Job: carry the head of an oil-fed glass cutter, slide with it, and let oil through only when the head is pressed back. Positions run rearward from the head's back, at rest.

- Head: 3.5 H7 socket, floor at -8 mm, where a felt wick takes the oil. A set screw with a 1.5 mm dog clamps from the side at -3.5 mm.
- Guide: 3.5 H7 in brass, 5.5 to 29.7 mm, opening in a 90 degree seat to 4.8 mm.
- Behind it: a 6 mm undercut from 30.8 mm, then a 4.6 mm square socket with 0.8 mm corner radii, 32.3 to 35.8 mm, which must limit the swing to 15 to 30 degrees in all.
- A 2.5 x 1 O-ring on this part closes on the seat.
- Stroke 1.5 mm rearward; a ring of 4.5 mm bore at 37.5 mm must catch the part if it slips back.
- Load: 60 N at 40 degrees to the axis, 24 mm ahead of the head's back and 1.8 mm off the axis.
- 20,000 a year.

Bending governs. At full stroke the guide's mouth sees 1.16 Nm, or 305 MPa on a 3.47 mm tube with a 1.8 mm bore. At the oil port it is about 320 MPa. Toughened 42CrMo4 has ample margin.

The tail is larger than the shank, so the piece is cold headed from wire; turning it from 5.4 mm bar would waste over half the shank's section. The shank is then ground for the guide.

The tail is 4 mm square with its corners on 5.4 mm. It turns 10.6 degrees each way in its socket, and the corners overlap the catching ring. Ahead of it, a 2.6 mm groove holds the O-ring.

The bore is blind, 19.5 mm deep, so oil can enter only by the 1.2 mm port. A flat leads to it from the O-ring groove, leaving a 0.25 mm gap in the guide. A second, shorter flat gives the screw a floor to clamp on. It is 3.5 mm long, so the dog always finds it.

The model, in CadQuery:

```python
"""Feed tube. Origin at its front end, 8 mm ahead of the head's back; X runs rearward, and the set screw is on the +Y side."""

import math
import cadquery as cq

NOSE_SHANK_L = 9
BODY_L = 25.3
GUIDE_D = 3.5
SOCKET_L = 8  # reamed like the guide; the feed tube butts on its floor
SCREW_X = -3.5  # the set screw's axis, from the head's back
STROKE = 1.5  # lifts the valve, until the head's back meets the front of the guide's brass body
TUBE_D, TUBE_L = GUIDE_D - 0.03, SOCKET_L + STROKE + BODY_L + NOSE_SHANK_L
TUBE_CHAMFER, TUBE_LEAD = 0.3, 0.5
TUBE_BORE, BORE_L, PORT_D, PORT_X = 1.8, 19.5, 1.2, 18.7
FLAT_Y, FLAT_X = 1.5, PORT_X - PORT_D  # the flat leads the oil from the seat to the port
RECESS_Y, RECESS_L = 1.4, 3.5  # the screw is tightened on its floor and clamps the head
RECESS_X = SOCKET_L + SCREW_X - RECESS_L / 2
POPPET_AF, POPPET_D, POPPET_L, BACKING_L = 4, 5.4, 4, 1  # square tail, and round backing for the ring
GLAND_D, GLAND_L, GLAND_X = 2.6, 1.1, TUBE_L - POPPET_L - BACKING_L


def drill_point(d, angle=118):
    """Length of a cone over a diameter."""
    return d / 2 / math.tan(math.radians(angle / 2))


r, groove_x, square_x = TUBE_D / 2, GLAND_X - GLAND_L, TUBE_L - POPPET_L
tube = (
    cq.Workplane("XY")
    .polyline([(0, TUBE_BORE / 2), (0, r - TUBE_CHAMFER), (TUBE_LEAD, r), (groove_x, r), (groove_x, GLAND_D / 2),
               (GLAND_X, GLAND_D / 2), (GLAND_X, POPPET_AF / 2), (square_x, POPPET_AF / 2), (square_x, 0),
               (BORE_L + drill_point(TUBE_BORE), 0), (BORE_L, TUBE_BORE / 2)])
    .close()
    .revolve(360, (0, 0, 0), (1, 0, 0))
)

tail = cq.Workplane("YZ", origin=(square_x, 0, 0))
tube = tube.union(
    tail.rect(POPPET_AF, POPPET_AF).extrude(POPPET_L)
    .intersect(tail.circle(POPPET_D / 2).extrude(POPPET_L))
)

for x, y, length in ((RECESS_X, RECESS_Y, RECESS_L), (FLAT_X, FLAT_Y, groove_x - FLAT_X)):
    tube = tube.cut(
        cq.Workplane("XY", origin=(x, y, 0)).box(length, TUBE_D, TUBE_D, centered=(False, False, True))
    )

tube = tube.cut(cq.Workplane("XZ", origin=(PORT_X, FLAT_Y, 0)).circle(PORT_D / 2).extrude(FLAT_Y))

result = tube
```
